Four hand-worked latches hold the top of a pool cleaner on its tray; we need 200,000 a year. Measured from the hinge axis, a 2.5 mm steel pin between tray lugs 28.4 mm apart, the cover offers a ledge 22.5 mm up with a half-round bead of 1.2 mm radius and 24 mm length, centred 2.2 mm outward; the recess round it is 28.8 mm wide, and the rim's face behind the latch lies 4.4 mm outward. A fingertip comes down behind the latch, in front of a step 11 mm inward and 27.5 mm up, and must find something to pull. When the cleaner is lifted full of water, one latch may carry 35 N, in chlorinated water and sun.

The latch has to be both hook and spring, so I mould it in acetal, which bends often without setting and turns freely on a wet steel pin. Plain acetal chalks and cracks in sun, so the grade must be a UV-stabilised copolymer. Pool chlorine still attacks its skin slowly, and a latch that shows fine cracks must be replaced. Its hook lies on top of the bead, 2.2 mm outside the pin's line, so the 35 N pull swings it shut. A toe 0.8 mm deep drops behind the bead and gives the snap.

The back is the spring: 27.6 mm wide and 1.6 mm thick in the middle, thinning to 1.3 mm at the sides. The pull runs about 7 mm beside it, so 35 x 7 = 245 N mm over about 9 mm³ gives 27 MPa, which acetal bears. The top slopes inward and runs on about 5 mm above the hook's underside, as a lip for the fingertip.

The width leaves 0.4 mm at each lug. Draft apart, the section is constant along the pin, so the mould parts at mid-width and needs no slides; each half has 0.55 degrees of draft, and the pin's bore is cored from both ends.

The model, in build123d:

```python
"""Latch."""

from collections import namedtuple
from math import radians, sin, tan
from build123d import *

LATCH_W = 27.6
LATCH_PIN_R, LATCH_PIN_Z, LATCH_FACE_R = 163, 45.5, 171
LEDGE_Z = 68
BEAD_R = 165.2
BEAD_H = 1.2
CATCH = 0.8
LATCH_T = 1.6
LIP_R = 165.5
LIP_Z = 74.5
HINGE_PIN_D = 2.5
Via = namedtuple("Via", "x y")


def profile(*points):
    """A face through corners (x, y). (x, y, r) is a corner rounded to r, Via(x, y) a point on an arc between its neighbours."""
    at, stops = [Vector(p[0], p[1]) for p in points], []
    for k, p in enumerate(points):
        if len(p) == 3:
            u, v = (at[k - 1] - at[k]).normalized(), (at[(k + 1) % len(at)] - at[k]).normalized()
            half = radians(u.get_angle(v)) / 2
            run, rise = p[2] / tan(half), p[2] / sin(half) - p[2]
            stops += [(at[k] + u * run, False), (at[k] + (u + v).normalized() * rise, True), (at[k] + v * run, False)]
        else:
            stops.append((at[k], isinstance(p, Via)))
    edges = []
    for (a, a_via), (b, b_via), (c, _) in zip(stops, stops[1:] + stops[:1], stops[2:] + stops[:2]):
        if not a_via:
            edges.append(Edge.make_three_point_arc(a, b, c) if b_via else Edge.make_line(a, b))
    face = Face(Wire(edges))
    return face if face.normal_at().Z > 0 else -face


def turned(*points):
    """A profile of (r, z) revolved about z."""
    with BuildPart() as body:
        with BuildSketch(Plane.XZ):
            add(profile(*points))
        revolve(axis=Axis.Z)
    return body.part


def bore(x, y, mouth, end, d, lead=0.4, draft=0.55):
    """A hole with a lead-in at its mouth; with draft, it is d across half-way down."""
    way, taper = (1 if end > mouth else -1), abs(end - mouth) / 2 * tan(radians(draft))
    return Pos(x, y) * turned((0, mouth), (d / 2 + taper + lead, mouth), (d / 2 + taper, mouth + way * lead), (d / 2 - taper, end), (0, end))


def cut(shapes):
    add(shapes, mode=Mode.SUBTRACT)


def latch_section():
    """Pin at the origin, x outward. The sloping top runs on past the hook as a lip for the finger."""
    face, back, top, bead = LATCH_FACE_R - LATCH_PIN_R, LATCH_FACE_R - LATCH_T - LATCH_PIN_R, LEDGE_Z + BEAD_H - LATCH_PIN_Z, BEAD_R - LATCH_PIN_R
    lip, high = LIP_R - LATCH_PIN_R, LIP_Z - LATCH_PIN_Z
    return profile((face, top - 1.2, 2), (lip, high, 0.5), (lip - 1.2, high - 1, 0.5), (lip + 0.8, top + 2, 0.5), (-1.4, top + 1.3), (-1.4, top + 0.2), (-0.4, top - CATCH),
                   (0.4, top - CATCH), (bead - 0.9, top), (back - 1.3, top), (back, top - 1.3),
                   (back, 2.4, 0.8), (3.1, 1.1), Via(-3.3, 0), (1.2, -3.1), (face, 0, 2))


with BuildPart() as latch:
    with BuildSketch():
        add(latch_section())
    extrude(amount=LATCH_W / 2, taper=0.55)
    cut(bore(0, 0, LATCH_W / 2, 0, HINGE_PIN_D + 0.35, 0.3))
    mirror(about=Plane.XY)

result = latch.part
```
